Link a steering servo's horn to a rudder's tiller on a small boat. The two ball centres are 145 mm apart, and that length must be adjustable at assembly. Bought ball links come for M2 or M3 rods; in both, the mouth is 20 mm from the ball's centre and the thread is 11 mm deep, and a thin nut locks each one. A stalled servo pushes or pulls with up to 90 N. At full lock the rudder's edge comes within 4 mm of the rod's axis. It is wet with fresh water and left out in the weather, and the yearly need is five.

Pushing decides the diameter. Over 145 mm between balls, a 2 mm steel rod buckles at about 71 N, less than the servo's 90 N. A 3 mm rod holds 360 N, and it still passes the rudder's edge with 2.5 mm to spare. A straight rod is also the stiffest shape, so there is no bend.

Each link takes 10 mm of rod, so the rod is 145 − 2 × 10 = 125 mm long. I thread 13 mm at each end: 10 mm for the link, and the rest for the lock nut and adjustment.

It is cut from 3 mm wire in 316 stainless steel, which needs no coating in the wet, and then threaded M3.

The part in OpenSCAD (millimetres):

```openscad
// Pushrod.

$fn = 96;

HINGE_X = 86.5;
HINGE_Y = 39;
LOW_ARM_Z = 191;
RUDDER_ANGLE = -4;
BALL_H = 6;
LINK_L = 20;
PUSHROD_D = 3;
ROD_THREAD = 10;
TILLER = [42, 8, 27];  // the tiller horn's eye, outboard of, ahead of and above the lower hinge
TILLER_TIP = [6, 3];
SERVO_X = -152.5;
SERVO_Y = 188;
SERVO_Z = 187;
HORN_L = 33;
HORN_FACE = 16.6;
HORN_ANGLE = 12;  // nearly square to the pushrod when the rudders stand straight

HORN_BALL = [
    SERVO_X + HORN_FACE + BALL_H / 2,
    SERVO_Y + HORN_L * sin(HORN_ANGLE),
    SERVO_Z + HORN_L * cos(HORN_ANGLE)
];
TILLER_BALL = [
    -HINGE_X - TILLER[0] * cos(RUDDER_ANGLE) - TILLER[1] * sin(RUDDER_ANGLE),
    HINGE_Y - TILLER[0] * sin(RUDDER_ANGLE) + TILLER[1] * cos(RUDDER_ANGLE),
    LOW_ARM_Z + TILLER[2] + (TILLER_TIP[1] + BALL_H) / 2
];
PUSHROD_L = floor(norm(HORN_BALL - TILLER_BALL) - 2 * (LINK_L - ROD_THREAD));

cylinder(d = PUSHROD_D, h = PUSHROD_L);
```
